A toy's leg module has one driving gear between two crank gears, all trapped between two plates. This is the driving gear. Each toy has two, so 200,000 a year.

- Crank gears: 20 teeth, module 0.9, 20 degrees, 16.2 mm away on each side. Each turns once for 1.25 turns of this gear. Each has two through holes for crank pins, 5 mm from its middle on opposite sides, in line with gaps between its teeth. To be in phase, the crank gears are laid in with all four holes on the line through the three gears' middles.
- Plates: 5.2 mm round windows, from 2.4 to 5.2 mm on each side of the gears' middle plane.
- Shaft: steel hexagon, 2.5 mm across flats. A child pushes the finished module onto it from either side.
- The child must be able to see how to set this gear so that both cranks are in phase.
- 129 rpm, dry. 68 mN·m if a leg jams.
- No gate stub may reach the meshing teeth.

A ratio of 1.25 to a 20-tooth gear gives 16 teeth, and the 16.2 mm centres then work out at module 0.9. The toothed disc is 4.4 mm wide, 0.2 mm clear of each plate. At a jam the teeth carry 68/7.2 = 9.4 N, about 8 MPa with a form factor of 0.3, so moulded ABS will do.

Hubs of 5.0 mm run in the plates' windows. The hexagon bore is 0.1 mm clear and drafted from the middle both ways, with a lead-in at each end, so the shaft can enter from either side. About 0.9 mm of wall is left over its corners.

Two shallow triangles on each face point at the crank gears' pin holes when the phase is right. Four pockets a face leave a 1.6 mm web and avoid thick plastic. The gear hangs on its moulding frame by three teeth, whose tips are cut back 0.5 mm over half their width to keep the stubs out of the mesh.

The model, in CadQuery:

```python
"""Pinion. Slips on the hexagon; its two marks point at the crank gears' pin holes when the module is in phase."""

import math
import cadquery as cq

DRAFT = 0.75
SLIP = 0.1
PLAY = 0.2  # running fits, on the diameter
LEAD_IN = 0.3
LAND = 2.8  # the length of a hole that has no draft
GATE_ROOM = 0.5
SIDE_MODULE, PINION_TEETH, CRANK_TEETH, SIDE_BACKLASH = 0.9, 16, 20, 0.16
PLATE_IN, PLATE_OUT = 2.4, 5.2
PINION_BORE = 5.2
SIDE_GEAR_W = 2 * (PLATE_IN - PLAY)
GEAR_WEB = 1.6
PINION_POCKET_R, PINION_POCKET_W, PINION_POCKET_ARC = 4, 1.6, 40
POINTER_AT, POINTER_R, POINTER_DEPTH = 4.4, 0.9, 0.3  # the pinion's timing marks
GATED_TEETH = {PINION_TEETH: (0, 6, 10), CRANK_TEETH: (0, 8, 12)}  # where each gear hangs on its frame
SHAFT_AF = 2.5


def xy(r, angle):
    return r * math.cos(angle), r * math.sin(angle)


def taper(height):
    """What a drafted wall loses over this height."""
    return height * math.tan(math.radians(DRAFT))


def bore(diameter, mouth, end):
    """The room of a hole along Z: a lead-in at its mouth, draft if it is deep, and a straight land at its end."""
    r, way, slope = diameter / 2, math.copysign(1, end - mouth), max(abs(end - mouth) - LEAD_IN - LAND, 0)
    wide = r + taper(slope)
    throat = [(r, end - way * LAND)] if slope else []
    return turned([(0, mouth), (wide + LEAD_IN, mouth), (wide, mouth + way * LEAD_IN), *throat, (r, end), (0, end)])


def hub(diameter, start, end):
    """A drafted journal along Z, with a lead-in at its end."""
    way, r = math.copysign(1, end - start), diameter / 2 - taper(abs(end - start) - LEAD_IN)
    return turned([(0, start), (diameter / 2, start), (r, end - way * LEAD_IN), (r - LEAD_IN, end), (0, end)])


def turned(profile):
    """A profile of (radius, z) revolved about Z."""
    return cq.Workplane("XZ").polyline(profile).close().revolve(360, (0, 0), (0, 1))


def gear_outline(module, teeth, backlash, shift=0, inset=0):
    """Involute teeth of 20 degrees, the first on +X; inset is what draft takes off all round."""
    pitch_r, alpha = module * teeth / 2, math.radians(20)
    base_r, tip_r, root_r = pitch_r * math.cos(alpha), pitch_r + module * (1 + shift) - inset, pitch_r - module * (1.25 - shift) - inset

    def half_angle(r):
        roll = math.acos(min(base_r / r, 1))
        thickness = module * (math.pi / 2 + 2 * shift * math.tan(alpha)) - backlash / 2 - 2.2 * inset
        return thickness / (2 * pitch_r) + math.tan(alpha) - alpha - math.tan(roll) + roll

    flank = [(r, half_angle(r)) for r in (base_r + (tip_r - base_r) * f for f in (0, 0.15, 0.4, 0.7, 1))]
    foot = half_angle(base_r)
    pitch = 2 * math.pi / teeth

    outline = cq.Workplane("XY").moveTo(*xy(root_r, -foot))
    for tooth in range(teeth):
        middle = tooth * pitch
        rise = [xy(r, middle - half) for r, half in flank]
        fall = [xy(r, middle + half) for r, half in reversed(flank)]
        outline = (
            outline.lineTo(*rise[0])
            .spline(rise[1:], includeCurrent=True)
            .threePointArc(xy(tip_r, middle), fall[0])
            .spline(fall[1:], includeCurrent=True)
            .lineTo(*xy(root_r, middle + foot))
            .threePointArc(xy(root_r, middle + pitch / 2), xy(root_r, middle + pitch - foot))
        )
    return outline.close().val()


def gate_radius(teeth):
    return SIDE_MODULE * (teeth / 2 + 1) - GATE_ROOM


def side_teeth(teeth):
    """A side gear's toothed disc, drafted from its middle to both faces. Three tips are cut back over half their width, for the gates' stubs."""
    sections = [
        gear_outline(SIDE_MODULE, teeth, SIDE_BACKLASH, inset=taper(abs(level))).moved(cq.Location((0, 0, level)))
        for level in (-SIDE_GEAR_W / 2, 0, SIDE_GEAR_W / 2)
    ]
    disc = cq.Workplane(obj=cq.Solid.makeLoft(sections, True))
    gate = (
        cq.Workplane("XY")
        .box(2 * GATE_ROOM, 2 * SIDE_MODULE, SIDE_GEAR_W, centered=(False, True, False))
        .translate((gate_radius(teeth), 0, 0))
    )
    for tooth in GATED_TEETH[teeth]:
        disc = disc.cut(gate.rotate((0, 0, 0), (0, 0, 1), 360 * tooth / teeth))
    return disc


def pockets(way):
    """Four arc slots that thin one face of the pinion to its web."""
    r = PINION_POCKET_W / 2
    inner, outer = PINION_POCKET_R - r, PINION_POCKET_R + r
    end_r, end_angle = math.hypot(PINION_POCKET_R, r), math.atan2(r, PINION_POCKET_R)
    slots = cq.Workplane("XY", origin=(0, 0, way * SIDE_GEAR_W / 2))
    for start in range(45, 360, 90):
        a, middle, b = (
            math.radians(start + turn) for turn in (-PINION_POCKET_ARC / 2, 0, PINION_POCKET_ARC / 2)
        )
        slots = (
            slots.moveTo(*xy(inner, a))
            .threePointArc(xy(inner, middle), xy(inner, b))
            .threePointArc(xy(end_r, b + end_angle), xy(outer, b))
            .threePointArc(xy(outer, middle), xy(outer, a))
            .threePointArc(xy(end_r, a - end_angle), xy(inner, a))
            .close()
        )
    return slots.extrude(-way * (SIDE_GEAR_W - GEAR_WEB) / 2)


def hexagon(across_flats, end):
    """A hexagonal hole from the middle to its end, widened by draft; two of its corners are on the X axis."""
    flats_to_corners = 1 / math.cos(math.radians(30))
    return (
        cq.Workplane("XY")
        .polygon(6, across_flats * flats_to_corners)
        .workplane(offset=end)
        .polygon(6, (across_flats + 2 * taper(abs(end))) * flats_to_corners)
        .loft(ruled=True)
    )


pinion = side_teeth(PINION_TEETH)
for way in (1, -1):
    pointers = (
        cq.Workplane("XY", origin=(0, 0, way * SIDE_GEAR_W / 2))
        .polarArray(POINTER_AT, 0, 360, 2)
        .polygon(3, 2 * POINTER_R)
        .extrude(-way * POINTER_DEPTH)
    )
    pinion = (
        pinion.union(hub(PINION_BORE - PLAY, way * SIDE_GEAR_W / 2, way * PLATE_OUT))
        .cut(pockets(way))
        .cut(pointers)
        .cut(bore(SHAFT_AF + LEAD_IN, way * PLATE_OUT, way * (PLATE_OUT - 1.5 * LEAD_IN)))
        .cut(hexagon(SHAFT_AF + SLIP, way * PLATE_OUT))
    )

result = pinion
```
